- Half of the end frame of an open payload bay; two halves meet on the centre line and a tail section bolts on behind.
- Datum: hull axis, y outward, z up. One shape must serve both sides.
- Skin inside: y and z = 838, corner radius 288 mm.
- Lengthwise beams, 80 mm square: (798, ±410) and (500, 798).
- M16 bolts to the tail: (795, ±345) and (250, ±795), about 4 kN pull each when lifted.
- Cable holes, 64 mm, in the tail's bulkhead: (712, ±712).
- A folded mast lies across the plane at y = 0, z = 660. It is 212 mm thick there, and 276 mm from 8 mm inside the frame. It drops in from above.
- A towed line passes at z = -260, within 90 mm of the centre.
- Door gear stands on it: 50 mm posts at (440, -810) and (715, -345), the latter taking 3 kN.
- Keep the middle open for payload. Sea water. 6 a year.

A flat plate with every hole through it can be turned over for the other side, so one laser-cut shape does for both. It is 12 mm 5052, which welds well and stands sea water.

The mast needs a slot through the top. It is cut to y = 160 and down to z = 500, which would clear even the mast's 276 mm part by 22 mm. That would break the ring, so an 80 mm deep bridge runs under the slot, from z = 420 to 500, with a slanted gusset up to the deck beam. At the keel a 79 mm strip closes the ring and seats the hinge post.

The lower corner is filled by a 45-degree gusset. At the side, the opening steps in to y = 668 so that the ram's post has 22 mm of plate inboard of it. Beam notches have 0.6 mm of play for fitting.

The plate alone is too weak at the upper bolt, (250, 795). Its 4 kN acts 210 mm from the deck beam's side, which makes 840 N m on plate 110 mm wide: 318 MPa, or 184 MPa even if the bridge took its full share, where 5052 beside a weld yields from about 65 MPa. So a rib for each half is asked of the designer of the bay's welded frame: 12 mm 5052, 80 mm deep and 260 mm long, welded on edge to the half's bay side and to the deck beam, from y = 200 to 460 at z = 758 to 770. That brings the stress down to about 33 MPa, half the yield, which leaves room for jerks in the lift. There the rib meets the beam's lower wall and passes 11 mm under the bolt's head. It is a piece of its own, because a half with a rib on it couldn't be turned over: on the other side the rib would stand out toward the tail. The tail mustn't be lifted until both ribs are welded in. The keel's bolts need none, as a hanging tail presses the joint shut there.

The model, in CadQuery, of the plate without its rib:

```python
"""Mast ring half, drawn flat: x is the hull's y (outward), y is the hull's z (up), and the thickness runs along z from 0."""

import cadquery as cq

HALF = 850
CORNER = 300
SKIN = 12
INNER = HALF - SKIN
PLATE = 12
FRAME_HALF = INNER - 1
BEAM = 80
BEAM_MID = INNER - BEAM / 2
BEAM_IN = INNER - BEAM
SIDE_BEAM_Z = 410
DECK_BEAM_Y = 500
NOTCH_PLAY = 0.6
RING_GUSSET = 250
SECTION_BOLTS = [(795, 345), (795, -345), (250, 795), (250, -795)]
DUCT = 712
DUCT_D = 64
MAST_SLOT_DECK = (1180, 160)
CLEARANCE = {3: 3.4, 5: 5.5, 6: 6.6, 8: 9, 10: 11, 12: 13.5, 16: 17.5}


def hull_frame_blank():
    return (
        cq.Workplane("XY")
        .box(FRAME_HALF, 2 * FRAME_HALF, PLATE, centered=(False, True, False))
        .edges("|Z and >X")
        .fillet(CORNER - SKIN - 1)
        .pushPoints([(BEAM_MID, SIDE_BEAM_Z), (BEAM_MID, -SIDE_BEAM_Z)])
        .rect(BEAM, BEAM + NOTCH_PLAY)
        .cutThruAll()
        .pushPoints([(DECK_BEAM_Y, BEAM_MID)])
        .rect(BEAM + NOTCH_PLAY, BEAM)
        .cutThruAll()
        .pushPoints([(DUCT, DUCT), (DUCT, -DUCT)])
        .circle(DUCT_D / 2)
        .cutThruAll()
        .pushPoints(SECTION_BOLTS)
        .circle(CLEARANCE[16] / 2)
        .cutThruAll()
    )


def mast_notch(half_width, floor):
    return (
        cq.Workplane("XY")
        .box(2 * half_width, 500, PLATE, centered=(True, True, False))
        .edges("|Z")
        .fillet(30)
        .translate((0, floor + 250, 0))
    )


opening = [
    (0, -BEAM_IN),
    (RING_GUSSET, -BEAM_IN),
    (BEAM_IN - 90, -RING_GUSSET - 90),
    (BEAM_IN - 90, -RING_GUSSET),
    (BEAM_IN - 30, -RING_GUSSET + 60),
    (BEAM_IN - 30, RING_GUSSET + 230),
    (RING_GUSSET + 200, BEAM_IN - 30),
    (RING_GUSSET, 420),
    (0, 420),
]

result = (
    hull_frame_blank()
    .cut(cq.Workplane("XY").polyline(opening).close().extrude(PLATE))
    .cut(mast_notch(MAST_SLOT_DECK[1], 500))
)
```
